The control desk of a band saw needs an upper cover that carries the operator's panel. Distances are in mm from the desk's rear top edge.
- Panel 342 x 156, sloping 27° toward the operator; centre 99 forward, 40 down. Six M4 screws, into weld nuts under the cover: 0 and ±163 across, ±71 along the slope. A gasket seals it.
- Behind the panel, measured across from its middle, electrical devices fill −140 to 55 and an oil valve with its fittings 89 to 131. Both stay within ±55 along the slope.
- A 1.5 partition, 67 right of the middle, keeps oil from the electrics and must close against the cover.
- Side walls stand 378 apart. The front wall's face is 166 forward, its top edge 112 down.
- A moving wheel cover passes 10 behind the rear edge.
- Coolant splashes; IP54.
- 300 a year.

The cover must hold the panel at 27° and keep coolant out of the desk. I fold it from one 2 mm DC01 sheet, laser-cut and painted with the welded desk. Three bends make a level top 20 mm deep, a 176 mm slope, a 32 mm brow and a lip turned back underneath, so no seam crosses the faces that coolant runs over.

The panel needs two windows, 215 x 126 mm for the electrical devices and 79 x 126 mm for the oil valve. The 14 mm bar between them lies over the partition. It gives the partition something to close against and carries the gasket across, so oil cannot pass over the top. Round the windows, 15 to 17 mm of flat sheet stays under the panel's edge for the gasket.

The lip is 16 mm deep. It reaches 5 mm behind the front wall's face, so that the wall's top edge meets flat sheet for welding.

The part in build123d (millimetres):

```python
"""Desk top, the desk's upper cover, in the machine's frame: z up, the operator toward -y.
The desk's rear top edge lies at y = -2, z = 684, and its middle at x = -524."""

import math
from build123d import *

DESK_X0 = -715
DESK_X1 = -333
DESK_Z1 = 684
DESK_T = 2
DESK_MID = (DESK_X0 + DESK_X1) / 2
BROW_Y = -179
DESK_GAP = 2
BACK_Y1 = -DESK_GAP
BROW_Z0 = 572
BROW_Z1 = 604
DESK_SLOPE = 27
RIDGE_Y = BROW_Y + (DESK_Z1 - BROW_Z1) / math.tan(math.radians(DESK_SLOPE))
PANEL = Pos(DESK_MID, BROW_Y, BROW_Z1) * Rot(DESK_SLOPE, 0, 0) * Pos(0, 88, 0)
PANEL_WINDOWS = [(-154, 61), (75, 154)]
PANEL_WINDOW_H = 126
PANEL_SCREWS = [(x, y) for x in (-163, 0, 163) for y in (-71, 71)]
METRIC = {4: (0.7, 4.5, 7, 3, 7, 2.8, 3.2), 5: (0.8, 5.5, 8.5, 4, 8, 3.5, 4.7), 6: (1, 6.6, 10, 5, 10, 4, 5.2), 8: (1.25, 9, 13, 6, 13, 5.3, 6.8),
          10: (1.5, 11, 16, 8, 16, 6.4, 8.4), 12: (1.75, 13.5, 18, 10, 18, 7.5, 10.8), 16: (2, 17.5, 24, 14, 24, 10, 14.8), 20: (2.5, 22, 30, 17, 30, 12.5, 18)}
X, Y, Z = Vector(1, 0, 0), Vector(0, 1, 0), Vector(0, 0, 1)
CUT = Mode.SUBTRACT


def across(axis, at):
    return {"x": Plane.YZ.offset(at), "y": Plane.XZ.offset(-at), "z": Plane.XY.offset(at)}[axis]


def raise_sketch(sketch, axis, start, end, mode, draft=0):
    extrude(sketch.sketch, amount=end - start, dir={"x": X, "y": Y, "z": Z}[axis], taper=draft, mode=mode)


def round_corners(outline, corners):
    for r in sorted({c[2] for c in corners if len(c) > 2 and c[2]}):
        vertices = outline.vertices()
        fillet([min(vertices, key=lambda v: math.dist((v.X, v.Y), c[:2])) for c in corners if c[2:] == (r,)], r)


def prism(axis, corners, start, end, mode=Mode.ADD, draft=0):
    """An outline of corners (u, v) or (u, v, radius), extruded; with a draft it narrows toward the end."""
    with BuildSketch(across(axis, start)) as outline:
        Polygon(*[c[:2] for c in corners], align=None)
        round_corners(outline, corners)
    raise_sketch(outline, axis, start, end, mode, draft)


def beside(line, t):
    """The corners of a line that runs t to the left of the given one."""
    ways = [(Vector(*b) - Vector(*a)).normalized() for a, b in zip(line, line[1:])]
    shifts = [Z.cross(a + b) * (t / (1 + a.dot(b))) for a, b in zip([ways[0], *ways], [*ways, ways[-1]])]
    return [(u + shift.X, v + shift.Y) for (u, v), shift in zip(line, shifts)]


def folded(axis, line, t, start, end):
    """Sheet of thickness t to the left of the line (negative: to the right), bent at each corner with an inside radius of t."""
    other, r = beside(line, t), abs(t)
    outside = [((b[0] - a[0]) * (c[1] - b[1]) - (b[1] - a[1]) * (c[0] - b[0])) * t > 0 for a, b, c in zip(line, line[1:], line[2:])]
    near = [(*p, 2 * r if out else r) for p, out in zip(line[1:-1], outside)]
    far = [(*p, r if out else 2 * r) for p, out in zip(other[1:-1], outside)]
    prism(axis, [line[0], *near, line[-1], other[-1], *far[::-1], other[0]], start, end)


DESK_INNER = DESK_X0 + DESK_T, DESK_X1 - DESK_T
DESK_TOP_LINE = [(BACK_Y1, DESK_Z1), (RIDGE_Y, DESK_Z1), (BROW_Y, BROW_Z1), (BROW_Y, BROW_Z0), (BROW_Y + 16, BROW_Z0)]

with BuildPart() as top:
    folded("x", DESK_TOP_LINE, DESK_T, *DESK_INNER)
    with BuildSketch(Plane(PANEL)):
        for x0, x1 in PANEL_WINDOWS:
            with Locations(((x0 + x1) / 2, 0)):
                RectangleRounded(x1 - x0, PANEL_WINDOW_H, 5)
        with Locations(*PANEL_SCREWS):
            Circle(METRIC[4][1] / 2)
    extrude(amount=-DESK_T, mode=CUT)

result = top.part
```
